The air nozzle of a chocolate enrober sticks out over the belt from the cabinet wall and is set to height by hand. This part carries it. Distances are from the wall's front face.
- A 50 mm clamp disc, 6 mm thick, lies on the wall and takes the part's inner end.
- An 8 mm rod runs through the part. A hand lever on the rod's outer end turns against the part's outer end and pulls everything to the wall with up to 3.1 kN.
- The nozzle's two end plates stand at 108 to 110 mm and 408 to 410 mm. The lever has to turn clear of the outer one.
- The lever takes up 33 mm, and the hood's front panel is at 459 mm.
- The nozzle weighs 1.4 kg, centred at 257 mm. Allow for a hand resting on the free end with 50 N.
- It is washed often. 40 are made a year.

This part is both a beam and a spacer: it carries the nozzle, and it passes the lever's push on to the clamp disc. A cut length of stainless 304 tube does both, 16 mm outside and 10 mm inside.

It is 407 mm long and ends 413 mm from the wall. That is 3 mm beyond the nozzle, so the lever turns freely, and 13 mm remain between the lever and the hood.

The bore clears the 8 mm rod by 1 mm all round, so the rod slides through freely.

Stress is highest at the disc. Hand and nozzle bend the tube with (50 × 407 + 14 × 251) / 341 mm³ = 70 MPa. Clamping adds 3,100 / 122 mm² = 25 MPa. The sum is under half of the 210 MPa or so at which annealed 304 yields.

Disc and end plates are welded to the tube, which closes the joints to chocolate.

The part in CadQuery (millimetres):

```python
"""Nozzle tube.

z runs outward from the tube's inner end, which lies on the clamp disc, 6 mm from the wall's front face.
CAB_X (the wall's front face) and NOZZLE_X (the inner faces of the nozzle's end plates) are measured from the machine's zero, 180 mm behind that face.
"""

import cadquery as cq

SHEET = 2
CAB_X = 180
NOZZLE_X = (290, 588)
NOZZLE_TUBE = (16, 10)


def make_ring(outside, inside, length):
    """A plain sleeve, washer, spacer or bearing ring."""
    return cq.Workplane("XY").circle(outside / 2).circle(inside / 2).extrude(length)


DISC_T = 6
NOZZLE_TUBE_END = NOZZLE_X[1] + SHEET + 3

result = make_ring(*NOZZLE_TUBE, NOZZLE_TUBE_END - CAB_X - DISC_T)
```
